This upright plate stands on the base of a soldering machine and holds what works behind the tip. x is measured from the iron's axis, heights from the base.

- Base: M5 screws from below at x −70 and 4; 4 mm dowels at −52 and −14, standing up 6. All are 5 behind the plate's front.
- Dross tube: 32 outside, centre at x 0, height 118.
- Blow pipe: 4 mm, at x −25, height 121, in a sleeve 6.5 across and 8 long with a flat on top. It must not turn.
- Solder lift, behind: M4 threads at x −64, heights 23 and 44. It must shift 5 to either side.
- Nozzle: 7 across, passing through at x 0, between heights 66 and 52.5, and shifting with the lift.

The lift weighs about 2 kg, centred 90 behind the plate. A fan starts at x 19. Yearly need: 400.

The load is small, 20 N × 90 mm = 1.8 N m, so the holes set the thickness. M5 threads and dowels in the lower edge need 10 mm, which leaves 2.5 beside each thread. I mill the plate from 6061, 102.5 wide and 143 high, and anodise it.

The nozzle's window is a slot 27 wide from height 44 to 96. It lets the nozzle go 10 to either side when raised and 8.6 when lowered, where the rounded end begins to close in. Two slots, 4.5 wide, let the lift follow.

The tube's seat is 33, for the tube's tolerance and ovality. A set screw from the top edge presses the tube onto the seat's floor, and 8 mm of metal above the seat holds its thread. The pipe's sleeve sits in a 6.6 counterbore, 9 deep, and a second screw from the top bears on its flat. Between window and seat 6 mm is left.

The part in CadQuery (millimetres):

```python
"""Front plate."""

import math
import cadquery as cq

PITCH = {3: 0.5, 4: 0.7, 5: 0.8, 6: 1.0, 8: 1.25}
TAP_DRILL = {3: 2.5, 4: 3.3, 5: 4.2, 6: 5.0, 8: 6.8}
CLEARANCE = {3: 3.4, 4: 4.5, 5: 5.5, 6: 6.6}
DRILL_POINT, LEAD_IN = 140, 0.4

DOWEL_SLIP = 4.03
PLATE_T = 10
PLATE_LEFT = -84
PLATE_RIGHT = 18.5
PLATE_H = 143
PLATE_CORNER = 3
PLATE_SCREW_XS, PLATE_DOWEL_XS = (-70, 4), (-52, -14)
WINDOW_W, WINDOW_BOTTOM, WINDOW_TOP = 27, 44, 96
SLOT_X = -61
SLOT_L = 38
SLOT_ZS = (23, 44)
ELBOW_Z = 118
ELBOW_D = 32
ELBOW_PLAY = 1  # for the tube's tolerance and ovality; a screw presses it onto the seat's floor
ELBOW_SEAT, ELBOW_SEAT_Z = ELBOW_D + ELBOW_PLAY, ELBOW_Z + ELBOW_PLAY / 2
PIPE_X = -25
PIPE_Z = 121
PIPE_D = 4
PIPE_SLEEVE_D = 6.5
PIPE_SLEEVE_L = 8


def blind_bore(steps):
    """Revolves (diameter, height) steps about Z and ends them in the drill's point."""
    d, depth = steps[-1]
    tip = depth + d / 2 / math.tan(math.radians(DRILL_POINT / 2))
    points = [(0, 0), *((d / 2, z) for d, z in steps), (0, tip)]
    return cq.Workplane("XZ").polyline(points).close().revolve(360, (0, 0), (0, 1))


def tapped_bore(m, depth):
    drilled = depth + math.ceil(3 * PITCH[m])
    return blind_bore([(m, 0), (m, depth), (TAP_DRILL[m], depth), (TAP_DRILL[m], drilled)])


def reamed_bore(d, depth):
    return blind_bore([(d + 2 * LEAD_IN, 0), (d, LEAD_IN), (d, depth)])


plate = (
    cq.Workplane("XZ")
    .moveTo(PLATE_LEFT, 0)
    .rect(PLATE_RIGHT - PLATE_LEFT, PLATE_H, centered=False)
    .extrude(-PLATE_T)
    .edges("|Y and >Z")
    .fillet(PLATE_CORNER)
    # elbow seat with its lead-in
    .moveTo(0, ELBOW_SEAT_Z)
    .circle(ELBOW_SEAT / 2)
    .cutBlind(-PLATE_T)
    .faces("<Y")
    .edges(cq.selectors.RadiusNthSelector(-1))
    .chamfer(LEAD_IN)
    # window and slots
    .moveTo(0, (WINDOW_BOTTOM + WINDOW_TOP) / 2)
    .slot2D(WINDOW_TOP - WINDOW_BOTTOM, WINDOW_W, 90)
    .cutBlind(-PLATE_T)
    .pushPoints([(SLOT_X, z) for z in SLOT_ZS])
    .slot2D(SLOT_L, CLEARANCE[4])
    .cutBlind(-PLATE_T)
    # pipe hole and its sleeve's seat
    .moveTo(PIPE_X, PIPE_Z)
    .circle((PIPE_D + 0.5) / 2)
    .cutBlind(-PLATE_T)
    .moveTo(PIPE_X, PIPE_Z)
    .circle((PIPE_SLEEVE_D + 0.1) / 2)
    .cutBlind(-(PLATE_T + PIPE_SLEEVE_L) / 2)
)

# screws and dowels in the bottom edge
for x in PLATE_SCREW_XS:
    plate = plate.cut(tapped_bore(5, 13).translate((x, PLATE_T / 2, 0)))
for x in PLATE_DOWEL_XS:
    plate = plate.cut(reamed_bore(DOWEL_SLIP, 9).translate((x, PLATE_T / 2, 0)))

# M4 clamping screws from the top edge, into the elbow seat and the pipe hole
for x, depth in ((0, 10), (PIPE_X, 20)):
    plate = plate.cut(cq.Workplane("XY", origin=(x, PLATE_T / 2, PLATE_H)).circle(4 / 2).extrude(-depth))

result = plate
```
